A servo's second gear needs its small pinion. It turns at up to 1,450 rpm on a fixed, hardened 1.5 mm pin (h5), between a plastic land below and a brass flange 5.3 mm above it. It is driven by a hat-shaped steel wheel, whose soft crown grips it from 0.25 to 2.45 mm above the land. It drives a hardened 35-tooth wheel of module 0.4, 20°, shift -0.35, lying 3.0 to 5.0 mm above the land at 9 mm centres; the ratio is 3.5:1.

The stall torque is 0.26 N m in either direction. Lubrication is grease for life. Our shop can't grind a bore under 3 mm, and wants at least 0.03 mm of play in any cut running fit. Output is 30,000 a year.

Ten teeth give the ratio, and 0.26 N m at a 2 mm pitch radius makes 130 N. On 1.9 mm of full face that is about 570 MPa with a form factor of 0.3, so the pinion is 16MnCr5, turned, hobbed and case-hardened. A shift of +0.35 thickens the tooth roots.

The lower 2.35 mm is turned down to 4.36 mm over the teeth. This stub keys into the wheel's crown, and the full teeth above it form a shoulder that sets the depth.

The bore can't be ground after hardening, so it is reamed first, to 1.55 mm, and kept free of case. That is 0.05 mm over the pin. Pressing the stub into the wheel closes it by an estimated 0.01 mm, and the asked 0.03 mm is still there. Under the tooth roots 0.87 mm of steel remains.

At 5.1 mm long, it has 0.1 mm of play at each end.

The model, in CadQuery:

```python
"""Pinion 2, stub down; z = 0 is the stub's end, 0.1 mm above the land."""

import math
import cadquery as cq

LEAD_IN = 0.3
SHIFT = 0.35
PRESSURE_ANGLE = 20
THINNING = 0.01
PINION_2 = (0.4, 10, SHIFT, THINNING)
PINION_2_L = 5.1
STUB_2_L = 2.35
RUN = 0.03
BREAK = 0.15
SHORT_PIN_D = 1.5
CLOSURE = 0.02  # the bore is reamed this much wider, as it closes when the stub is pressed into the wheel
PINION_2_BORE = SHORT_PIN_D + RUN + CLOSURE


def polar(r, angle):
    return r * math.cos(angle), r * math.sin(angle)


def pitch_radius(gear):
    return gear[0] * gear[1] / 2


def tip_radius(gear):
    return pitch_radius(gear) + gear[0] * (1 + gear[2])


def root_radius(gear):
    return tip_radius(gear) - 2.25 * gear[0]


def half_tooth(gear, r):
    """Half the angle that an involute tooth takes at radius r."""
    module, count, shift, thinning = gear
    angle = math.radians(PRESSURE_ANGLE)
    at = math.acos(min(pitch_radius(gear) * math.cos(angle) / r, 1))
    return (math.pi / 2 + 2 * shift * math.tan(angle) - thinning / module) / count + math.tan(angle) - angle - math.tan(at) + at


def teeth(gear):
    """The outline of a spur gear, with a tooth on +x."""
    root, tip, step = root_radius(gear), tip_radius(gear), 2 * math.pi / gear[1]
    start = max(root, pitch_radius(gear) * math.cos(math.radians(PRESSURE_ANGLE)))
    middle = (start + tip) / 2
    flank = lambda k, side, r: polar(r, k * step + side * half_tooth(gear, r))
    outline = cq.Workplane("XY").moveTo(*flank(0, -1, root))
    for k in range(gear[1]):
        if start > root:
            outline = outline.lineTo(*flank(k, -1, start))
        outline = (
            outline
            .threePointArc(flank(k, -1, middle), flank(k, -1, tip))
            .threePointArc(polar(tip, k * step), flank(k, 1, tip))
            .threePointArc(flank(k, 1, middle), flank(k, 1, start))
        )
        if start > root:
            outline = outline.lineTo(*flank(k, 1, root))
        outline = outline.threePointArc(polar(root, (k + 0.5) * step), flank(k + 1, -1, root))
    return outline.close()


def stub_radius(pinion):
    """A pinion's teeth are turned down this far where they key into its wheel."""
    return round(tip_radius(pinion) - 0.9 * pinion[0], 2)


def pinion_profile(pinion, length, stub_l):
    """(radius, z) along a pinion's blank, from the stub's end."""
    stub, tip = stub_radius(pinion), tip_radius(pinion)
    return [(stub - BREAK, 0), (stub, BREAK), (stub, stub_l), (tip, stub_l), (tip, length - LEAD_IN), (tip - LEAD_IN, length)]


profile = pinion_profile(PINION_2, PINION_2_L, STUB_2_L)

bore, length = PINION_2_BORE / 2, PINION_2_L
blank = (
    cq.Workplane("XZ")
    .polyline([(bore, LEAD_IN), (bore + LEAD_IN, 0), *profile, (bore + LEAD_IN, length), (bore, length - LEAD_IN)])
    .close()
    .revolve(360, (0, 0), (0, 1))
)

result = blank.intersect(teeth(PINION_2).extrude(length))
```
